- Fastens the bracket that carries a toy boat's hull to the end cover of its gearbox.
- From the outside in, it passes a recess in the bracket 4.4 mm across and 2.5 mm deep, then 2.5 mm of bracket with a 3.2 mm hole, then 3.2 mm of cover with a 3.22 mm hole. The bracket's recess and hole are open to its top, by slots 3.2 mm and 2.2 mm wide. Behind the cover there is free space, but for the gearbox's side wall, 1.8 mm to one side of the hole's axis.
- It shouldn't stand out of the recess.
- Four of them share the boat's weight, so each carries well under 1 N across its axis.
- A child pushes it in and pulls it out again many times, by hand.
- Splashed with fresh water.
- 400,000 a year.

Repeated clicking decides the material: acetal springs back and slides well against the cover. The two walls add up to 5.7 mm, so the barbs stand 5.7 mm below the head.

The shank is 3.25 mm thick, slightly tight in both holes to take out the shake. A slit 1 mm wide and 6 mm long makes two prongs. Passing the cover bends each by 0.32 mm over 4.9 mm, a strain of 1.5 × 1.1 × 0.32 / 4.9² = 2.2%. The barbs' backs slope at 50° to the axis, so a pull that I estimate at 16 N draws the peg out unharmed. At 62° it would be 30 N, too much for a child's finger and thumb on so low a head: with a friction of 0.2, the pull goes with (tan 50° + 0.2) / (1 − 0.2 × tan 50°) = 1.8, against 3.3 at 62°. Square backs would lock it.

The head is 2.5 mm high, flush with the bracket, and 4.2 mm across at its shoulder. In front it widens to a lip 7 mm long, 4.2 mm high and 1.2 mm thick. The lip lies level when the barbs point up and down, as they must: they reach 1.93 mm from the axis, and the side wall stands at 1.8 mm.

The recess would leave only 0.1 mm round a plain flush head, and fingers would find no hold. I therefore ask the bracket's designer to cut the fork back to 2.5 mm thick and 5.2 mm wide, from 2.6 mm below the peg's axis to its top. That leaves 1 mm beside the hole, enough for a load under 1 N. The lip needs this room, and stays within the 7 mm by 5 mm that the fork fills without the cut. Set upright, it would strike the bracket below and not go home.

Finger and thumb then pinch the lip's ends from both sides, where nothing stands in their way. With a friction of 0.5 on skin, a squeeze of 16 / (2 × 0.5) = 16 N is enough, and a schoolchild manages 25 N. The ends also overhang the fork by 0.9 mm, so the fingertips catch behind them. Even with the whole pull on one end, the lip bears 6 × 16 × 1.8 / (4.2 × 1.2²) = 29 N/mm², and acetal yields at some 65. Injection moulding with the peg lying in the parting forms slit, lip and barbs without slides.

CAD program (build123d, mm):

```python
"""Bracket peg."""

import math
from build123d import *

HOLE = 3.2
TIGHT = 0.05  # takes the shake out of a peg, which its barbs hold
PEG = HOLE + TIGHT
PEG_BODY = 4.2
PEG_SLOT = 1
PRONG_L = 6
BARB = 0.3
BARB_L = 1.1
BARB_BACK = 50  # degrees to the axis: some 16 N pull the peg out unharmed, within a child's pinch
DRAFT = 0.6
LEAN = math.tan(math.radians(DRAFT))
COVER_DEPTH = 3.2
PEG_HEAD = 2.5
BRACKET_T = 5
FORK_BACK = BRACKET_T / 2
LIP_L, LIP_T = 7, 1.2  # finger and thumb pinch its ends, beside a fork cut back to 5.2 wide and 2.5 thick
LIP_CORNER, LIP_BLEND = 1, 0.3


def turned(outline):
    """A round solid along z from its (radius, z) outline."""
    with BuildPart() as part:
        with BuildSketch(Plane.XZ):
            Polygon((0, outline[0][1]), *outline, (0, outline[-1][1]), align=None)
        revolve(axis=Axis.Z)
    return part.part


def barbed(grip, d=PEG, barb=BARB, back=BARB_BACK):
    """A peg's end below z = 0, with a barb toward +x and -x."""
    r, tip, lead, inset, ramp = d / 2, -grip - BARB_L, 0.48, 0.03, barb / math.tan(math.radians(back))
    ridge = turned([(r - inset - lead, tip), (r - inset, tip + 0.75), (r - inset, -grip - ramp), (r - inset - 1.4 * barb, 0.4 * ramp - grip)])
    with BuildPart() as end:
        add(turned([(r - lead, tip), (r, tip + 0.75), (r, 0)]))
        with Locations((barb + inset, 0, 0), (-barb - inset, 0, 0)):
            add(ridge)
    return end.part


def slit(grip, length=PRONG_L, width=PEG_SLOT):
    """What parts a barbed end into two prongs, from its tip up."""
    with BuildPart() as gap:
        with BuildSketch(Plane.XZ):
            with Locations((0, -grip - BARB_L)):
                Trapezoid(width + 2 * length * LEAN, length, 90 - DRAFT, align=(Align.CENTER, Align.MIN))
        extrude(amount=PEG_BODY / 2 + 0.2, both=True)
    return gap.part


def peg(outline, grip):
    """A head of this outline on a barbed end."""
    with BuildPart() as part:
        add([turned(outline), barbed(grip)])
        add(slit(grip), mode=Mode.SUBTRACT)
    return part.part


def finger_lip():
    """The front of the head, long across the barbs."""
    with BuildPart() as lip:
        with BuildSketch(Plane.XY.offset(PEG_HEAD - LIP_T)):
            RectangleRounded(PEG_BODY, LIP_L, LIP_CORNER)
        extrude(amount=LIP_T)
        fillet(lip.edges().group_by(Axis.Z)[0] + lip.edges().group_by(Axis.Z)[-1], LIP_BLEND)
    return lip.part


grip = FORK_BACK + COVER_DEPTH

r = PEG_BODY / 2

with BuildPart() as bracket_peg:
    add([peg([(r, 0), (r - 0.5, PEG_HEAD - LIP_T + 0.2)], grip), finger_lip()])  # the neck ends inside the lip

result = bracket_peg.part
```
